The position sensor in a servo is pressed up against its seat by a rubber pad, and this piece holds the pad squeezed. Datum: the sensor's axis, on the case face that the retainer is screwed against from below.

The case has M1.6 threads at x = ±6.5, y = 0. The pad is 8 mm along x and 5 mm along y. It ends 0.2 mm below the face when free and flush with it when squeezed, and it pushes back with about 50 N. Losing more than a quarter of that squeeze isn't acceptable.

Three sensor tags reach down past the face at y = 3.75 and must stay well clear. On the other side, beyond x = ±4.85, a case wall stands at y = −2.3. The side walls are at x = ±8.9. A circuit board lies 4.3 mm below the face, and the screw heads take 1.3 mm. The cable socket comes closer: from y = −0.3 towards that case wall, its round top is 1.2 mm below the face at x = 0. 3,000 a year; it comes off for repairs.

This is a short beam between two screws, so a flat strap does it: laser-cut 304, 1 mm thick, deburred, with no bends and no plating.

The middle is 5.6 mm wide, and the strap covers nearly the whole pad. It keeps 0.95 mm from the tags. Towards the screws the strap tapers to ends of R1.9, because at full width it would run into the case wall; tapered, it clears the wall by 0.15 mm. Overall it is 16.8 mm long, with 1.8 mm holes for the M1.6 screws.

Each screw takes 25 N. With the load spread over the pad's 8 mm, the middle sees 25 x (6.5 − 2) = 113 N·mm, or about 120 MPa, below the yield of 304. Even as a point load, 50 N bends it by less than 0.03 mm, a small part of the 0.2 mm squeeze. Strap and screw heads together leave 2 mm over the board. The strap's middle passes only 0.2 mm over the socket, which is still several times its bend but leaves no room for thicker sheet.

The part in CadQuery (millimetres):

```python
"""Sensor retainer, drawn about the sensor's axis. z = 0 is its underside; the case face is at z = 1."""

import math
import cadquery as cq

SMALL_CLEAR = 1.8
STRAP_X, STRAP_END_R, STRAP_W, STRAP_T = 6.5, 1.9, 5.6, 1
STRAP_SCREWS = [(s * STRAP_X, 0) for s in (-1, 1)]


def polar(r, degrees):
    return r * math.cos(math.radians(degrees)), r * math.sin(math.radians(degrees))


def strap_outline():
    slope = math.degrees(math.asin((STRAP_W / 2 - STRAP_END_R) / STRAP_X))
    waist, (dx, dy) = polar(STRAP_W / 2, 90 - slope), polar(STRAP_END_R, 90 - slope)
    return (
        cq.Workplane("XY")
        .moveTo(-waist[0], waist[1])
        .threePointArc((0, STRAP_W / 2), (waist[0], waist[1]))
        .lineTo(STRAP_X + dx, dy)
        .threePointArc((STRAP_X + STRAP_END_R, 0), (STRAP_X + dx, -dy))
        .lineTo(waist[0], -waist[1])
        .threePointArc((0, -STRAP_W / 2), (-waist[0], -waist[1]))
        .lineTo(-(STRAP_X + dx), -dy)
        .threePointArc((-(STRAP_X + STRAP_END_R), 0), (-(STRAP_X + dx), dy))
        .close()
    )


strap = (
    strap_outline()
    .extrude(STRAP_T)
    .faces(">Z")
    .workplane(origin=(0, 0, STRAP_T))
    .pushPoints(STRAP_SCREWS)
    .hole(SMALL_CLEAR)
)

result = strap
```
